- Purpose: hold the lower rim of a plastic cover down on its foam gasket, at four places on an outdoor robot's deck. 400 a year.
- Datum: on the deck, straight below the point where the cover's screw meets the wall's inner face; x toward the wall, y up, mm.
- Wall: leans 3° inward as it rises and passes x 0 at y 16. An M4 screw comes through it there, square to the wall, from outside.
- Gasket: lies on the deck from the wall to x −3.4. It is 6 high when free and 4 when squeezed.
- Deck: 6 thick aluminium with an M5 thread at x −19.
- Load: the foam lifts the wall with about 100 N at each place.
- Rain outside, dry inside; the cover comes off for service.

A folded angle would need a bend at an odd 93° and a nut behind it. Cut as a profile from 12 mm plate, the lug gets its slanted face and its gasket step from the laser in one pass, and has metal enough for threads.

The upper part touches the wall from y 7 to 24, leaning the same 3°, so the screw pulls the plastic flat. Below that the foot steps back 5.5 mm, to x −5, and clears the foam.

The foot reaches back to x −26. When the foam lifts at the wall, the lug pivots on that heel, 7 mm behind the bolt, so the M5 sees 100 × 26 / 7 = 370 N, well within its clamping force. The M4 thread is 10 mm deep, and its drilled hole stops about 4.5 mm short of the bolt's hole. The piece is symmetrical through its thickness and fits on either side.

CAD program (CadQuery, mm):

```python
"""Shell lug. x and y are the brief's; z = 0 is one side of the plate, so the axes of both holes lie at z = 6."""

import math
import cadquery as cq

PITCH = {2: 0.4, 3: 0.5, 4: 0.7, 5: 0.8, 6: 1, 8: 1.25, 10: 1.5, 12: 1.75}
CLEAR = {2: 2.4, 3: 3.4, 4: 4.5, 5: 5.5, 6: 6.6, 10: 10.5, 12: 12.5}
BLIND = {"hub cap": 7, "nose": 13, "lug": 10, "plate": 7, "end plate": 11, "cover": 9, "motor plate": 9, "pod": 10, "tie": 12}  # depths of blind threads
DECK_Z = 254
SHELL_Z = 258
SHELL_T = 3
SIDE_DRAFT = 3
LUG_SCREW_H = 12
LUG = (26, 24, 12)
LUG_STEP = (5, 7)
LUG_BOLT = 19


def lean(degrees):
    return math.tan(math.radians(degrees))


def drill_depth(d, depth):
    """Full-diameter depth of the core hole under a blind thread."""
    return depth + 1.5 * PITCH[d] + 0.1


def tapped(plane, d, depth):
    """A blind tapped hole down from y = 0 of the plane, about its y axis, with the core drill's run-out."""
    core, deep = (d - PITCH[d]) / 2, drill_depth(d, depth)
    return (
        cq.Workplane(plane)
        .polyline([(0, 0), (0, -deep - core * lean(20)), (core, -deep), (core, -depth), (d / 2, -depth), (d / 2, 0)])
        .close()
        .revolve(360, (0, 0, 0), (0, 1, 0))
    )


def wall(high):
    """A point on the shell's inner face."""
    return (SHELL_Z - DECK_Z + LUG_SCREW_H - high) * lean(SIDE_DRAFT), high


# the screw comes square through the shell's leaning wall
LUG_SCREW = cq.Plane(
    origin=(*wall(SHELL_Z - DECK_Z + LUG_SCREW_H - SHELL_T * math.sin(math.radians(SIDE_DRAFT))), LUG[2] / 2),
    xDir=(lean(SIDE_DRAFT), -1, 0),
    normal=(0, 0, 1),
)


def lug_blank():
    """It stands on the deck, and reaches over the gasket to the shell's wall at x = 0."""
    return (
        cq.Workplane("XY")
        .polyline([(-LUG[0], 0), (-LUG_STEP[0], 0), (-LUG_STEP[0], LUG_STEP[1]), wall(LUG_STEP[1]), wall(LUG[1]), (-LUG[0], LUG[1])])
        .close()
        .extrude(LUG[2])
    )


bolt_hole = (
    cq.Workplane("XZ", origin=(-LUG_BOLT, LUG[1] / 2, LUG[2] / 2))
    .circle(CLEAR[5] / 2)
    .extrude(LUG[1], both=True)
)

result = lug_blank().cut(bolt_hole).cut(tapped(LUG_SCREW, 4, BLIND["lug"]))
```
